This part ties together all that rides on a roller-guided axis, 18.5 kg; 200 a year. Datum: centre of its underside, x across, y along the travel.
- Rollers below: right, M8 pins with 12 mm shanks entering 2.5 mm, then a 2 mm thread relief, their tips 0.5 mm short of the top, at (76.5, ±72); left, 22 mm bushes at (-76.5, 72.75) and (-76.5, -71.25), with 30 mm flanges 5 mm high on top, their overall height 14.7 mm.
- Vertical drive on top: M6 from below at x 48 and 78, y ±24; 5 mm dowels at (63, ±24).
- Belt anchors at both ends: M5 at x ±26, 8.4 up; M6 from above at (±19, ±88). One anchor draws in 15 mm.
- 14 mm absorbers, 11 up at x 0, reach 48 mm in; each takes 1,500 N.
- Belt tails, 25 wide, rise 2.4 above the underside.
- Wipers below: M4 at x ±46.5 and ±57.5, y ±89.
- Far end: M5 at x 74 and 92, 7.5 up. Right edge: earth M5 at y 76.
- Spanner access from below to an 18 mm bush at (101, -45), 0.5 below the underside.

Nearly every neighbour comes with its own screws, so this is a thick plate with holes from five sides: 200 x 200 x 15 mm, milled from 6061-T6. The thickness matches the flanged bushes and leaves 12 mm of M8 thread beyond the 3 mm pilot bores. The pins engage 10 mm of it, 1.25 diameters; their relief and short tips lose the rest.

The absorbers lie mostly within the plate's height. An open slot, 17 mm wide and 54 mm deep, takes each one, 6 mm deeper than it reaches. 92 mm of plate remain between the slots. A channel 28 mm wide and 3 mm deep along the underside takes the belt's tails.

At the far end the M5 threads for the anchor are 27 mm deep, because its screws go in 15 mm further as the belt is tightened. At the near end 12 mm do.

A recess 9 mm high in the right edge lets a spanner reach the bush there. The plate is tumbled to break its edges, then anodised. The oxide insulates, so the earth thread and a 12 mm spot round its mouth are masked and stay bare.

The model, in CadQuery:

```python
"""Carriage plate."""

import math
import cadquery as cq

WAY = {"+X": (1, 0, 0), "-X": (-1, 0, 0), "+Y": (0, 1, 0), "-Y": (0, -1, 0), "+Z": (0, 0, 1), "-Z": (0, 0, -1)}
BOTH = (-1, 1)
PITCH = {3: 0.5, 4: 0.7, 5: 0.8, 6: 1, 8: 1.25}
CLEAR = {3: 3.4, 4: 4.5, 5: 5.5, 6: 6.6}
POINT = 118  # drill point
LEAD_IN = 0.5


class Holes:
    """Like holes in one face: their mouths, the way that face looks, and their sizes."""

    def __init__(self, at, out, d, depth, kind="drill", blind=False, seat=(0, 0)):
        self.at = at
        self.out = out
        self.d = d
        self.depth = depth
        self.blind = blind
        self.seat = seat  # counterbore: diameter, depth
        pitch = PITCH[d] if kind == "tap" else 0
        self.core = round(d - {"drill": 0, "tap": pitch, "ream": 0.2}[kind], 1)
        self.drilled = depth + blind * {"drill": 0, "tap": 3 * pitch, "ream": 1}[kind]  # depth of the core hole


def square(half_a, half_b):
    return [(i * half_a, j * half_b) for i in BOTH for j in BOTH]


X_BELT = dict(teeth=32, cord=0.61)  # AT5
TOOTH_PITCH = 5
X_PULLEY_R = X_BELT["teeth"] * TOOTH_PITCH / math.tau
BEAM = 54
DOWEL_D = 5
DOWEL_L = 16
SUPPORT_H = 25
RAIL_X = BEAM / 2 + SUPPORT_H
RAIL_Z = BEAM / 2
X_GUIDE = dict(width=18, bore=12, reach=24.5, lift=23, plate=15, pilot=2.5,
               thread=8, bush=22, flange=30, flange_h=5, throw=0.75)
Z_GUIDE = dict(reach=14)
PULLEY_Z = 35
ROOM_R = 6.5
CARRIAGE = 200
CARRIAGE_Z = RAIL_Z + X_GUIDE["width"] / 2 + X_GUIDE["lift"]
ROLLER_X, ROLLER_Y = RAIL_X + X_GUIDE["reach"], 72
TUNNEL_W, TUNNEL_H = 28, 3
SPANNER_ROOM, SPANNER_ROOM_H = 24, 9  # recess at the 18 mm bush
X_LAND = PULLEY_Z + X_PULLEY_R - X_BELT["cord"]
TONGUE_SCREW_X = 19
TONGUE_SCREW_Y = 12
PULL_X, PULL_Z = 26, 7.5  # tension screws
ABSORBER_ROOM_W, ABSORBER_ROOM_L = 17, 54  # slots for the absorbers; the length is the depth from the plate's edge
WIPER_SCREW_X = 5.5
WIPER_SCREW_Y = 11
Z_BOX_W = 62
Z_PULLEY_X = (CARRIAGE - Z_BOX_W) / 2
Z_WALL_Y = 24
FOOT_SCREW_X = (-21, 9)
FOOT_DOWEL_X = -6
Z_SHAFT_Y = 31
Z_ROLLER_Y = Z_SHAFT_Y + Z_GUIDE["reach"]
DRIVER_SCREWS_X = (74, 92)
CARRIAGE_HOLES = {
    "pin": Holes([(ROLLER_X, k * ROLLER_Y, 0) for k in BOTH], "-Z", X_GUIDE["thread"], X_GUIDE["plate"], "tap",
                 seat=(X_GUIDE["bore"], X_GUIDE["pilot"] + LEAD_IN)),
    "bush": Holes([(-ROLLER_X, k * ROLLER_Y + X_GUIDE["throw"], X_GUIDE["plate"]) for k in BOTH], "+Z", X_GUIDE["bush"], X_GUIDE["plate"], "ream",
                  seat=(X_GUIDE["flange"] + 0.5, X_GUIDE["flange_h"])),
    "foot": Holes([(Z_PULLEY_X + x, k * Z_WALL_Y, 0) for x in FOOT_SCREW_X for k in BOTH], "-Z", CLEAR[6], X_GUIDE["plate"]),
    "dowel": Holes([(Z_PULLEY_X + FOOT_DOWEL_X, k * Z_WALL_Y, X_GUIDE["plate"]) for k in BOTH], "+Z", DOWEL_D, DOWEL_L / 2, "ream", True),
    "wiper": Holes([(x + k * WIPER_SCREW_X, y, 0) for x, y in square(RAIL_X, CARRIAGE / 2 - WIPER_SCREW_Y) for k in BOTH], "-Z", 4, 8, "tap", True),
    "near anchor": Holes([(k * PULL_X, -CARRIAGE / 2, X_LAND + PULL_Z - CARRIAGE_Z) for k in BOTH], "-Y", 5, 12, "tap", True),
    "far anchor": Holes([(k * PULL_X, CARRIAGE / 2, X_LAND + PULL_Z - CARRIAGE_Z) for k in BOTH], "+Y", 5, 27, "tap", True),
    "tongue": Holes([(x, y, X_GUIDE["plate"]) for x, y in square(TONGUE_SCREW_X, CARRIAGE / 2 - TONGUE_SCREW_Y)], "+Z", 6, X_GUIDE["plate"], "tap"),
    "driver": Holes([(x, CARRIAGE / 2, X_GUIDE["plate"] / 2) for x in DRIVER_SCREWS_X], "+Y", 5, 12.5, "tap", True),
    "earth": Holes([(CARRIAGE / 2, 76, X_GUIDE["plate"] / 2)], "+X", 5, 9, "tap", True)}


def hole_tool(holes):
    """The hole as a turned solid, its mouth at the origin and looking along +Z."""
    profile = [(0, 0)]
    if holes.seat[0]:
        seat_d, seat_h = holes.seat
        profile += [(seat_d / 2, 0), (seat_d / 2, -seat_h), (holes.d / 2, -seat_h)]
    else:
        profile += [(holes.d / 2, 0)]
    profile += [(holes.d / 2, -holes.depth)]
    if holes.drilled > holes.depth:
        profile += [(holes.core / 2, -holes.depth), (holes.core / 2, -holes.drilled)]
    tip = holes.core / 2 / math.tan(math.radians(POINT / 2)) if holes.blind else 0
    profile += [(0, -holes.drilled - tip)]
    return cq.Workplane("XZ").polyline(profile).close().revolve(360, (0, 0, 0), (0, 1, 0)).val()


def cut_holes(body, table):
    for holes in table.values():
        tool = hole_tool(holes)
        for point in holes.at:
            body = body.cut(tool.moved(cq.Plane(origin=point, normal=WAY[holes.out]).location))
    return body


spanner_room = (
    cq.Workplane("XY")
    .center(CARRIAGE / 2, -Z_ROLLER_Y)
    .rect(SPANNER_ROOM, SPANNER_ROOM)
    .extrude(SPANNER_ROOM_H)
    .edges("|Z").fillet(ROOM_R)
)
absorber_rooms = (
    cq.Workplane("XY")
    .pushPoints([(0, k * CARRIAGE / 2) for k in BOTH])
    .rect(ABSORBER_ROOM_W, 2 * ABSORBER_ROOM_L)
    .extrude(X_GUIDE["plate"])
    .edges("|Z").fillet(ROOM_R)
)
plate = (
    cq.Workplane("XY")
    .box(CARRIAGE, CARRIAGE, X_GUIDE["plate"], centered=(True, True, False))
    .cut(cq.Workplane("XY").box(TUNNEL_W, CARRIAGE, TUNNEL_H, centered=(True, True, False)))  # takes the belt's spare ends
    .cut(spanner_room)
    .cut(absorber_rooms)
)

result = cut_holes(plate, CARRIAGE_HOLES)
```
